Datum: front face of the carrying frame, at its channel's ledges; y back, z up.
- Eight closed sleeves keep magnet rods out of the samples. Used for one run, then thrown away.
- Rods enter from above: 3.4 mm diameter, ends rounded by 0.6 mm, y 10.5 to 73.5 in steps of 9, ends down to z −45.2. Beads gather outside, so little may lie between.
- Wells: 6.6 mm bore below z −39. Their bottoms are 118° cones with the tip at z −47.1, so sleeves with ends rounded by 2.1 mm may reach z −46.4.
- Channel: 13 mm wide, 1.8 high, with a half-round end at y 80. The slot beneath is 7 wide. Its roof has a 1.6 mm hole at y 3.
- Slid in from the front by hand with at most 25 N; must then stay put. 30 mm is free before the frame.
- A stalled lift presses 30 N upward on the eight sleeve ends (120 N over four combs).
- Water- and ethanol-based reagents.
- 240,000 a year: four a run, 200 runs, 300 instruments.

At 240,000 a year, and in contact with samples, this is an injection moulding in medical polypropylene.

The sleeves have 0.5 mm walls. Their bore tapers from 5 to 4.2 mm, which gives the core pins half a degree of draft and still leaves 0.4 mm beside the rods, above the rounded ends. Inside they end at z −45.5, 0.3 mm beyond the rods' lowest point. There the rod's 0.6 mm rounding comes within 0.09 mm of the sleeve's 1.6 mm one; in work the rods stop 0.4 mm higher, which leaves 0.3 mm. The mouths flare to lead the rods in. A stall stresses the sleeves by only 30 / (8 x 7.4) = 0.5 MPa.

The flange, 12.6 x 1.5 mm, slides in the channel. A tongue cut into it carries a 45° pip, 9 mm from the root. Tongue and flange edges give 3 x 1400 / 9³ / (1/1.69 + 1/1.29) = 4.2 N/mm. Seated, the pip is pressed 0.35 mm by the hole's rim, so 1.5 N holds the comb down. Passing under the roof takes 0.7 mm, and I estimate a 6 N push.

The mould parts at the flange's top: cavity outside, pins inside. A hollowed tab in front takes the thumb.

CAD program (CadQuery, mm):

```python
"""Tip comb. The brief's datum lies at y 42, z 209 here."""

import cadquery as cq

NEST_Y = 84
PITCH = 9
ROWS = [(k - 3.5) * PITCH for k in range(8)]
FLANGE_Z, FLANGE_W, FLANGE_T, FLANGE_END, TAB_Y, TIP_Z = 209, 12.6, 1.5, 122, (22, 36), 163
SLOT_H = 1.8
DETENT_Y = 45
TONGUE_W = 6
DETENT_D, PIP_H, PIP_PRESS = 1.6, 1, 0.35
SLEEVE_R, SLEEVE_END_R, SLEEVE_WALL = (2.6, 3), 2.1, 0.5


def block(width, ys, zs):
    """A box centred in x."""
    return cq.Workplane(origin=(0, ys[0], zs[0])).box(width, ys[1] - ys[0], zs[1] - zs[0], centered=(True, False, False))


def rounded(width, ys, radius, z):
    """A rounded rectangle at height z, ready to extrude."""
    sketch = cq.Sketch().rect(width, ys[1] - ys[0]).vertices().fillet(radius)
    return cq.Workplane(origin=(0, (ys[0] + ys[1]) / 2, z)).placeSketch(sketch)


def sleeves(wall):
    top, (tip, mouth) = FLANGE_Z + FLANGE_T, (r - wall for r in SLEEVE_R)
    points = [(0, TIP_Z + wall), (tip, TIP_Z + wall), (mouth, top - 1), (mouth + wall, top), (0, top)]  # its mouth leads the rod in
    profile = (
        cq.Sketch()
        .polygon(points + points[:1])
        .vertices(cq.selectors.NearestToPointSelector((tip, TIP_Z + wall, 0)))
        .fillet(SLEEVE_END_R - wall)
    )
    sleeve = cq.Workplane("XZ").placeSketch(profile).revolve(360, (0, 0, 0), (0, 1, 0)).val()
    return cq.Workplane().pushPoints([(0, NEST_Y + y) for y in ROWS]).eachpoint(lambda loc: sleeve.moved(loc))


def comb_outside():
    """The comb before its sleeves, tab and tongue are cored out."""
    top = FLANGE_Z + FLANGE_T
    flange = block(FLANGE_W, (TAB_Y[1] - 1, FLANGE_END), (FLANGE_Z, top)).edges("|Z and >Y").fillet(FLANGE_W / 2 - 0.1)
    nose = (
        cq.Workplane("YZ")
        .polyline([(FLANGE_END - 3, FLANGE_Z), (FLANGE_END, FLANGE_Z), (FLANGE_END, FLANGE_Z + 0.6)])
        .close()
        .extrude(FLANGE_W, both=True)
    )  # tapered nose
    tab = rounded(14, TAB_Y, 1, top).extrude(-5.5, taper=2)
    return flange.cut(nose).union(tab).union(sleeves(0))


top, pip_r = FLANGE_Z + FLANGE_T, DETENT_D / 2 + SLOT_H - FLANGE_T + PIP_PRESS

hollow = rounded(11.2, (TAB_Y[0] - 5, TAB_Y[1] - 1.5), 0.5, top).extrude(-4, taper=2)  # thumb hollow
step = (
    cq.Workplane("YZ")
    .polyline([(TAB_Y[0], top - 2), (TAB_Y[0] + 6, top - 2), (TAB_Y[0] + 9, top), (TAB_Y[0], top)])
    .close()
    .extrude(FLANGE_W, both=True)
)  # the tab steps down in front

result = (
    comb_outside()
    .cut(sleeves(SLEEVE_WALL))
    .cut(hollow)
    .cut(step)
    .cut(block(TONGUE_W + 2, (TAB_Y[1], DETENT_Y + 2.8), (FLANGE_Z, top)))
    .union(block(TONGUE_W, (TAB_Y[1], DETENT_Y + 1.7), (FLANGE_Z, top)))
    .union(cq.Workplane(obj=cq.Solid.makeCone(pip_r, pip_r - PIP_H, PIP_H, cq.Vector(0, DETENT_Y, top))))
)
```
